- Keeps a camera's glass window on its seal, on an underwater vehicle.
- Datum: the housing's end face, z outward, centred on the lens.
- Glass: 59 x 34 x 5 mm, corners of 13 mm, lying on the face over an O-ring that runs along 52 x 29 mm.
- Housing: end flange 66 x 50 mm, with holes for six 2.2 mm thread-forming screws at x -15, 0 and 15, y ±21.2.
- The camera looks out through a bore of 46 x 23 mm, which must stay clear.
- The hull's nose begins 7.5 mm in front of the face.
- At depth, water presses the glass home. On deck, up to 0.5 bar inside pushes it outward.
- Seawater, -10 to 60 °C. One per vehicle, 3,000 a year.

Water does the sealing at depth; the frame has to hold the glass at the surface. Half a bar on the 1,340 mm² inside the seal is 67 N, or 11 N for each of the six screws, besides the O-ring's squeeze. That is light work for a moulding in glass-filled PBT, which doesn't rust and stays stiff.

The frame is a flange 1.9 mm thick with a raised rim round the glass. A 2 mm lip reaches 3.5 to 4 mm over the glass and leaves an opening of 52 x 26 mm, larger than the camera's bore. The whole stands 7 mm high, so it clears the nose by 0.5 mm.

The flange's underside sits 0.2 mm off the housing. The screws therefore press on the glass and not on the housing, and the glass can't rattle or lift. The pocket is 0.3 mm larger than the glass. All faces draw one way, from a two-plate mould.

CAD program (CadQuery, mm):

```python
"""Window frame."""

import math
import cadquery as cq

SIDES = (1, -1)  # starboard, port
DRAFT = 1
CLEAR_2 = 2.5
WINDOW = (59, 34, 13)
WINDOW_THICK = 5
FRAME_FLANGE = 2.1
FRAME_LIFT = 0.2  # the frame bears on the glass alone, and holds it down on its seat
FRAME_SCREWS = [(a * 15, b * 21.2) for a in (-1, 0, 1) for b in SIDES]


def tan(a):
    return math.tan(math.radians(a))


def pad(tip, root, w, h, r, draft=DRAFT):
    """A drafted rectangular rib, pad or pocket along Z, w x h at its tip."""
    sections = []
    for z, grow in ((tip, 0), (root, abs(root - tip) * tan(draft))):
        section = cq.Sketch().rect(w + 2 * grow, h + 2 * grow).vertices().fillet(r + grow).reset()
        sections.append(section.moved(cq.Location((0, 0, z))))
    return cq.Workplane("XY").placeSketch(*sections).loft(ruled=True)


w, h, r = WINDOW
screws = cq.Workplane("XY").pushPoints(FRAME_SCREWS).circle(CLEAR_2 / 2).extrude(3)

result = (
    pad(FRAME_FLANGE, FRAME_LIFT, 66, 50, 14)
    .union(pad(WINDOW_THICK + 2, FRAME_LIFT, w + 3.5, h + 3.5, r + 1.7))
    .cut(pad(WINDOW_THICK, 0, w + 0.3, h + 0.3, r))
    .cut(pad(8, 0, w - 7, h - 8, 9))
    .cut(screws)
)
```
